The roller brush of a street sweeper is pressed to the floor by a long extension spring outside the chassis. One end pulls on the brush's lifting arm. The other is drawn tight by an M8 eye bolt, and that bolt needs an anchor.

What the anchor has to suit:
- The chassis side plate is upright 8 mm steel. Its outer face is the datum.
- The bolt runs fore and aft, parallel to that face and 65.5 mm out from it. It is held by a nut on each side of the anchor.
- The spring pulls forward with 600 N when the brush is lifted and about 450 N at work, several times a day.
- The chassis floor overhangs 90 mm above the bolt's axis.
- Road dirt and water reach it.
- One for each machine, 200 a year.

The pull is square to anything that stands straight out from the side plate, so this is a cantilever bent across its thickness: 600 N × 65.5 mm = 39 N m at the weld.

A flat tongue of 8 mm plate, 40 mm wide, has a section modulus of 40 × 8² / 6 = 427 mm³ and sees 92 MPa. That is well under half of S235's yield, which I want for a load that comes with every lift. At 26 mm wide it would be 142 MPa. A gusset would allow thinner plate, but adds a piece and gets in the way of the nuts.

The free end is a 20 mm radius round a 9 mm hole, clearance for the M8 bolt, so the nuts bear fully on both faces. The root is square for a fillet weld on each side. It is laser-cut, welded to the side plate and powder-coated with it.

CAD program (CadQuery, mm):

```python
"""Spring bracket. The middle of the bolt's hole is the origin and z runs along the bolt; the side plate's outer face is at x = -65.5."""

import cadquery as cq

CLEAR = {3: 3.4, 4: 4.5, 5: 5.5, 6: 6.6, 8: 9, 10: 11}
PLATE = 8
POST_GROOVE = (11, 5, 49)
SIDE_Y = 312
ROLLER_ARM_Y = 340.5
SPRING_BRACKET_W = 40

SIDE_OUT = SIDE_Y + PLATE
ARM_IN = ROLLER_ARM_Y - PLATE / 2
SPRING_BRACKET_REACH = ARM_IN + POST_GROOVE[2] - SIDE_OUT
reach = SPRING_BRACKET_REACH
wide = SPRING_BRACKET_W
hole = CLEAR[8]

result = (
    cq.Workplane("XY")
    .moveTo(0, -wide / 2)
    .threePointArc((wide / 2, 0), (0, wide / 2))
    .lineTo(-reach, wide / 2)
    .lineTo(-reach, -wide / 2)
    .close()
    .moveTo(0, 0)
    .circle(hole / 2)
    .extrude(PLATE)
)
```
